- Fills the gap under a pool cleaner's sloping hose pipe, so that ladders and steps can't hook in.
- Datum: u up the pipe, w square to it; pipe axis at w = 30.
- Body floor: underside at w = −7, 2.5 thick, up to u = 228. It has holes 6.4 × 3.5 near u = 152 and 212, and two ribs 8.2 apart from u = 142 to 218.
- Round lobe of the ballast arm: 33 across at u = 172, w = −70, with a slot 4.2 wide and 23 long on its upper side. The arm is fitted after the fin.
- Pipe: two cheeks, about 3.6 apart, reach down to w = 0 from u = 232 to 368. They slide along u when the owner draws the pipe out; a ring 50 across passes too. So does the pipe's stop flange, which lies against the body's end from u = 228 to 230.5 and is cut flat at w = 4.9.
- A collar begins at u = 373.
- Load: 50 N sideways on the outer edge.
- Sun, chlorine; 30,000 a year. No tools or screws at this joint.

A knock of 50 N sideways sets the outer edge: a rim 15 wide and 3.8 thick, curving from the lobe up to the collar. Held at its ends, it sees 2,370 × 7.5 / 1,070 = 17 MPa by itself. Polypropylene gives under such a knock and doesn't crack, but the sun makes plain grades brittle, so it must be a UV-stabilised one.

Behind the rim is a 3.2 web with slanted ribs and five oval holes, which save material and let water through. Its top edge is left bare for the pipe's cheeks, and stops at w = 4.6 so that the ring and the stop flange pass over it, the flange with 0.3 to spare.

Two hooks snap through the floor, with slits beside them so that they can bend. The root stands between the floor's ribs. At the rim's lower end, a 4 mm key sits in the lobe's slot, so the arm locks the fin once it is fitted.

The mould parts in the web's middle plane and needs no slides, even for the hooks.

CAD program (FreeCAD, mm):

```python
"""Bumper fin. A pierced web under the pipe, which keeps the cleaner from hooking on steps and ladders."""

import math

import FreeCAD as App
import Part
from FreeCAD import Vector

SLOPE = 45  # pipe to the pool's floor
AXIS_W = 30  # the pipe's axis; X is across, Y is u and Z is w
WALL, RIB_T = 2.5, 1.5
RIB_DRAFT = 0.7
PLAY, FIT, LEAD = 0.3, 0.1, 0.5  # loose and close clearance a side, and lead-in chamfers
STOP_T = 2.5
RAIL_R = 30
SHOULDER_U = 228
FLOOR_W = -7
LOBE_U = 172
LOBE_W = -70
LOBE_R = 16.5
BUMPER_HALF, BUMPER_WEB, BUMPER_RIM, BUMPER_ROUND = 4, 3.2, 2.8, 8
BEAM_HALF, BEAM_T, BEAM_TAPER_U = 7.5, 3.8, 315  # the outer rim is a beam from the lobe to the pipe
BUMPER_FROM, BUMPER_END, BUMPER_HEEL, BUMPER_TOP = 140, 371, 9, 4.6  # the compression ring passes over its top edge
BUMPER_EDGE = [(BUMPER_END, -11), (290, -46), (LOBE_U + LOBE_R + 1, LOBE_W + 2)]
BUMPER_HOLES = [(341, -9, 21, 14), (302, -17, 33, 25), (259, -24, 36, 32), (214, -42, 32, 22), (176, -30, 22, 22)]  # centre, length and width
BUMPER_HOLE_TILT, BUMPER_RIBS = 20, [(355, -6), (321, -12), (280, -20), (237, -30)]  # level ribs run through these points
KEY_U = 175
KEY_HALF = 2
KEY_LENGTH = 14
KEY_W = -65
HOOKS = ((152, -1), (212, 1))  # each with the way that its barb points
HOOK_HALF, HOOK_T, HOOK_BARB, HOOK_FREE, HOOK_SLIT = 3, 2.2, 0.7, 9, 1.8

# the fin is drawn flat, with u along X, w along Y and its thickness along Z, and stood up at the end
ORIGIN, UP = Vector(0, 0, 0), Vector(0, 0, 1)
LOBE = Vector(LOBE_U, LOBE_W, 0)


def outline(points):
    """A face with straight sides."""
    corners = [Vector(*point) for point in points]
    return Part.Face(Part.makePolygon(corners + corners[:1]))


def polar(centre, radius, angle):
    return centre + Vector(math.cos(angle), math.sin(angle), 0) * radius


def heading(centre, point):
    return math.atan2(point.y - centre.y, point.x - centre.x)


def arc(centre, radius, start, end):
    return Part.Arc(*[polar(centre, radius, a) for a in (start, (start + end) / 2, end)]).toShape()


def line(start, end):
    return Part.LineSegment(start, end).toShape()


def rounded_box(length, width, height, radius, corner):
    box = Part.makeBox(length, width, height, corner)
    return box.makeFillet(radius, [e for e in box.Edges if e.BoundBox.ZLength > height / 2])


def draft_inset(height):
    return height * math.tan(math.radians(RIB_DRAFT))


def drafted(profile, height):
    """A solid that narrows with height; profile gives the wire for an inset."""
    top = profile(draft_inset(height)).translated(Vector(0, 0, height))
    return Part.makeLoft([profile(0), top], True, True)


def bumper_outline(inset):
    """The web's edge, moved inward, without the lobe's cutout."""
    root, step, top, tip = FLOOR_W - FIT, SHOULDER_U + STOP_T + 1, BUMPER_EDGE[0], BUMPER_EDGE[-1]
    heel = [(LOBE_U - 3, tip[1]), (BUMPER_FROM, FLOOR_W - BUMPER_HEEL), (BUMPER_FROM, root)]
    nose = [(BUMPER_END - 3, BUMPER_TOP), (BUMPER_END, BUMPER_TOP - 2)]
    corners = [Vector(*p) for p in (tip, *heel, (step, root), (step, BUMPER_TOP), *nose, top)]

    curve = Part.Circle(*[Vector(*p) for p in BUMPER_EDGE])
    centre, radius = curve.Center, curve.Radius
    tip_w = tip[1] + inset
    start = Vector(centre.x + math.sqrt((radius - inset) ** 2 - (tip_w - centre.y) ** 2), tip_w, 0)
    path = [start]
    for before, corner, after in zip(corners, corners[1:], corners[2:]):
        a, b = (corner - before).normalize(), (after - corner).normalize()
        path.append(corner + Vector(a.y + b.y, -a.x - b.x, 0) * (inset / (1 + a.dot(b))))

    # the rounded corner between the curve and the end
    round_u = BUMPER_END - BUMPER_ROUND
    round_w = centre.y - math.sqrt((radius - BUMPER_ROUND) ** 2 - (round_u - centre.x) ** 2)
    round_centre = Vector(round_u, round_w, 0)
    lean = heading(centre, round_centre)
    path.append(polar(round_centre, BUMPER_ROUND - inset, 0))

    edges = [line(a, b) for a, b in zip(path, path[1:])]
    edges.append(arc(round_centre, BUMPER_ROUND - inset, 0, lean))
    edges.append(arc(centre, radius - inset, lean, heading(centre, start)))
    return Part.Wire(edges)


def inside_rim(inset):
    """The room inside a rim of this width."""
    room = Part.Face(bumper_outline(inset)).extrude(Vector(0, 0, BUMPER_HALF))
    corner = Vector(SHOULDER_U + STOP_T + 1 + inset, FLOOR_W - FIT - inset, BUMPER_HALF / 2)
    room = room.makeFillet(inset, [e for e in room.Edges if e.CenterOfMass.distanceToPoint(corner) < 0.01])
    return room.cut(Part.makeCylinder(LOBE_R + PLAY + inset, BUMPER_HALF, LOBE, UP))


def beam_rim(inset):
    """The beam's section along the web's curved edge."""
    curve = Part.Circle(*[Vector(*p) for p in BUMPER_EDGE])
    start = heading(curve.Center, Vector(*BUMPER_EDGE[-1]))
    end = heading(curve.Center, Vector(*BUMPER_EDGE[0]))
    centre = curve.Center + Vector(0, BEAM_T / 2 - PLAY, 0)
    outer_r = curve.Radius + BEAM_T / 2 - inset
    inner_r = curve.Radius - BEAM_T / 2 + inset
    outer_turn, inner_turn = math.asin(inset / outer_r), math.asin(inset / inner_r)
    outer = arc(centre, outer_r, start + outer_turn, end - outer_turn)
    inner = arc(centre, inner_r, end - inner_turn, start + inner_turn)
    return Part.Wire([
        outer,
        line(polar(centre, outer_r, end - outer_turn), polar(centre, inner_r, end - inner_turn)),
        inner,
        line(polar(centre, inner_r, start + inner_turn), polar(centre, outer_r, start + outer_turn)),
    ])


def bumper_beam():
    """One half of the wide outer rim, which narrows toward the collar."""
    beam = drafted(beam_rim, BEAM_HALF + 1)
    end = BUMPER_END - BUMPER_ROUND
    plan = [(0, 0), (BEAM_HALF, 0), (BEAM_HALF, BEAM_TAPER_U), (BUMPER_HALF + LEAD, end - FIT), (0, end)]
    return beam.common(outline([(u, 0, x) for x, u in plan]).extrude(Vector(0, 2 * LOBE_W, 0)))


catch, half = FLOOR_W + WALL + FIT, HOOK_T / 2
barb = [(half, catch), (half + HOOK_BARB, catch), (half + HOOK_BARB, catch + LEAD), (PLAY, catch + 3.5)]
hook = [(-half, FLOOR_W - 1), (half, FLOOR_W - 1), *barb, (-half, catch + 3.5)]

fin = drafted(bumper_outline, BUMPER_HALF)
lobe_r = LOBE_R + PLAY
fin = fin.cut(Part.makeCone(lobe_r, lobe_r + draft_inset(BUMPER_HALF), BUMPER_HALF, LOBE, UP))

# the rim stands proud of ribs and hooks
fin = fin.cut(inside_rim(BUMPER_RIM - LEAD).translated(Vector(0, 0, HOOK_HALF)))
gap = HOOK_T + 2 * (HOOK_SLIT + 1)
for u, _ in HOOKS:
    corner = Vector(u - gap / 2, FLOOR_W - 2 * BUMPER_RIM, HOOK_HALF)
    fin = fin.cut(Part.makeBox(gap, 4 * BUMPER_RIM, BUMPER_HALF, corner))

# two hooks snap through the lower shell's floor; a blade in the slit beside each frees it
for u, way in HOOKS:
    fin = fin.fuse(outline([(u + way * a, w) for a, w in hook]).extrude(Vector(0, 0, HOOK_HALF)))
key_corner = Vector(KEY_U - KEY_LENGTH / 2, KEY_W, 0)
fin = fin.fuse(rounded_box(KEY_LENGTH, LOBE_W + LOBE_R + 2 - KEY_W, KEY_HALF, 1, key_corner))

# pockets between rim and ribs; the top edge is bare web, for the pipe's rail
pockets = inside_rim(BUMPER_RIM)
for u, w in BUMPER_RIBS:
    rib = Part.makeBox(BUMPER_END, RIB_T, BUMPER_HALF, Vector(-BUMPER_END / 2, -RIB_T / 2, 0))
    pockets = pockets.cut(rib.rotated(ORIGIN, UP, -SLOPE).translated(Vector(u, w, 0)))
for u, _ in HOOKS:
    reach = HOOK_FREE + BUMPER_RIM
    pockets = pockets.cut(Part.makeBox(HOOK_T, 2 * reach, BUMPER_HALF, Vector(u - half, FLOOR_W - reach, 0)))
fin = fin.cut(pockets.translated(Vector(0, 0, BUMPER_WEB / 2)))
rail_corner = Vector(SHOULDER_U, AXIS_W - RAIL_R - PLAY, BUMPER_WEB / 2)
fin = fin.cut(Part.makeBox(BUMPER_END, RAIL_R, BUMPER_HALF, rail_corner))

for u, w, length, width in BUMPER_HOLES:
    ellipse = Part.Ellipse(ORIGIN, length / 2, width / 2).toShape()
    hole = Part.Face(Part.Wire([ellipse])).extrude(Vector(0, 0, BUMPER_HALF))
    fin = fin.cut(hole.rotated(ORIGIN, UP, BUMPER_HOLE_TILT).translated(Vector(u, w, 0)))
for u, _ in HOOKS:
    for side in (1, -1):
        slit_u = u + side * (HOOK_T + HOOK_SLIT) / 2
        corner = Vector(slit_u - HOOK_SLIT / 2, FLOOR_W - HOOK_FREE, 0)
        fin = fin.cut(rounded_box(HOOK_SLIT, HOOK_FREE + 1, BUMPER_HALF, HOOK_SLIT / 2 - FIT, corner))

fin = fin.fuse(bumper_beam())
fin = fin.fuse(fin.mirror(ORIGIN, UP)).removeSplitter()

# X, Y and Z become Y, Z and X
result = fin.rotated(ORIGIN, Vector(1, 1, 1), 120)
Part.show(result)
```
